One person carries our 25 kg survey boat by a bar on each side. This is the port one. It bridges a moulded recess in the boat's shoulder and must feel good in a wet hand.

Take x forward from the recess's middle and y down the boat's side, in the plane of the bar's underside. The recess runs from x = -187 to 191 at its longest. Shelves carry the bar aft of x = -122 and forward of x = 134; they are 3 mm thick, with blind M5 nuts below that offer 11.5 mm of thread. Their holes are at (-136, 6), (148, 11) and (153, -5). The screws are M5 × 20 cap screws, and their heads must not touch the hand.

If the boat is dragged up a bank by this bar alone, it sees 250 N in any direction across its length. Sun, water and grit. 200 a year.

The worst pull is 250 N at mid-span, square to the bar's face. Between the end screws, 284 mm apart, that makes 250 × 284 / 4 = 17,750 N mm.

I mill the bar from nylon plate: tough, warm to the hand, and without a mould to pay off over 200 pieces. It is 20 mm thick and about 37 mm wide in the middle. A hollow in the underside, 13 mm deep with 5 mm walls, removes nearly half the section there. What is left has a section modulus near 880 mm³, so the stress is 20 MPa, somewhat more with the rounded edges. Wet nylon still has a good margin.

The top is crowned to a 110 mm radius with 5 mm edges, and the outer lower edges have 3 mm, for the fingers. But the fingertips also meet the rim of the hollow, and a sharp one would bite: it is rounded to 1 mm. The screw heads sink into 11 mm counterbores with 8 mm of nylon under them; with the 3 mm shelf that leaves 9 mm of screw in the nut.

The aft hole allows for water. Soaked nylon grows by about 2%, which is 284 × 0.02 = 5.7 mm between the end screws, and round 5.5 mm holes would give only 0.5 mm of play: the bar would bow and strain the shelves. So the aft hole and its counterbore are slots that run 6 mm further forward. The bar's aft end creeps 330 × 0.02 = 6.6 mm, and the recess leaves it 7 mm. The aft screw is run down until its head touches, then backed off a quarter turn, or 0.2 mm: the 8 mm of nylon under it swells too, by 0.16 mm, and the bar must still slide. A locking patch on its thread keeps the screw there.

CAD program (CadQuery, mm):

```python
"""Port handle."""

import math

import cadquery as cq

BEAM = 550
BAR = ((-183, -26), (-89, -17), (40, -13), (122, -20), (190, -33), (169, 25), (-60, 23), (-168, 11))
BAR_RADII = (6, 500, 400, 200, 6, 14, 700, 26)
BAR_T, BAR_CROWN, BAR_CROWN_Y, BAR_EDGE, BAR_UNDER_EDGE = 20, 110, 0, 5, 3
BAR_SCREWS, BAR_SCREW_SEAT = ((-136, -6), (148, -11), (153, 5)), 8
BAR_SLOT = 6  # the aft screw's hole and counterbore run on forward, as soaked nylon grows
BAR_SCOOP, BAR_SCOOP_R, BAR_SCOOP_DEPTH = (2, 9), 6, 3.3  # the aft screw's recess runs out forward
BAR_HOLLOW_X, BAR_HOLLOW_DEPTH, BAR_WALL = (-120, 132), 13, 5  # in its underside
BAR_RIM_R = 1  # round the hollow, for the fingertips


def rounded(points, radii):
    """A polygon with a radius at each corner."""
    face = cq.Face.makeFromWires(cq.Wire.makePolygon([cq.Vector(*p) for p in points], close=True))
    for point, radius in zip(points, radii):
        corner = min(face.Vertices(), key=lambda v: (v.Center() - cq.Vector(*point)).Length)
        face = face.fillet2D(radius, [corner])
    return face.outerWire()


SCOOP_X, SCOOP_Z = [BAR_SCREWS[0][0] + ahead for ahead in BAR_SCOOP], BAR_T - BAR_SCOOP_DEPTH + BAR_SCOOP_R


def bar_hollow():
    length = BAR_HOLLOW_X[1] - BAR_HOLLOW_X[0]
    span = cq.Workplane("XY").box(length, BEAM, BEAM).translate((sum(BAR_HOLLOW_X) / 2, 0, 0))
    return (
        cq.Workplane("XY")
        .add(rounded(BAR, BAR_RADII))
        .toPending()
        .offset2D(-BAR_WALL)
        .extrude(BAR_HOLLOW_DEPTH)
        .intersect(span)
        .edges("|Z")
        .edges("<X or >X")
        .fillet(7)
    )


def bar_scoop():
    r, s = BAR_SCOOP_R, BAR_SCOOP_R * math.sqrt(0.5)
    x0, x1 = SCOOP_X
    return (
        cq.Workplane("XZ", origin=(0, BAR_SCREWS[0][1], SCOOP_Z))
        .moveTo(x0 - r, 0)
        .threePointArc((x0 - s, s), (x0, r))
        .lineTo(x1, r)
        .threePointArc((x1 + s, s), (x1 + r, 0))
        .close()
        .revolve(360, (0, 0, 0), (1, 0, 0))
    )


def bar_shape():
    crown = (
        cq.Workplane("YZ", origin=(-250, BAR_CROWN_Y, BAR_T - BAR_CROWN))
        .circle(BAR_CROWN)
        .extrude(500)
    )
    bar = (
        cq.Workplane("XY")
        .add(rounded(BAR, BAR_RADII))
        .toPending()
        .extrude(BAR_T + 1)
        .intersect(crown)
    )
    bar = bar.faces(">Z").edges().fillet(BAR_EDGE)
    bar = bar.faces("<Z").edges().fillet(BAR_UNDER_EDGE)
    bar = (
        bar.copyWorkplane(cq.Workplane("XY", origin=(0, 0, BAR_T)))
        .pushPoints(BAR_SCREWS[1:])
        .cboreHole(5.5, 11, BAR_T - BAR_SCREW_SEAT)
    )
    for z, width in ((0, 5.5), (BAR_SCREW_SEAT, 11)):
        slot = (
            cq.Workplane("XY", origin=(BAR_SCREWS[0][0] + BAR_SLOT / 2, BAR_SCREWS[0][1], z))
            .slot2D(BAR_SLOT + width, width)
            .extrude(BAR_T + 1)
        )
        bar = bar.cut(slot)
    bar = bar.cut(bar_scoop()).cut(bar_hollow())
    rim = max(bar.faces("<Z").val().innerWires(), key=lambda w: w.Length())
    return bar.newObject(rim.Edges()).fillet(BAR_RIM_R)


result = bar_shape().mirror("XZ")
```
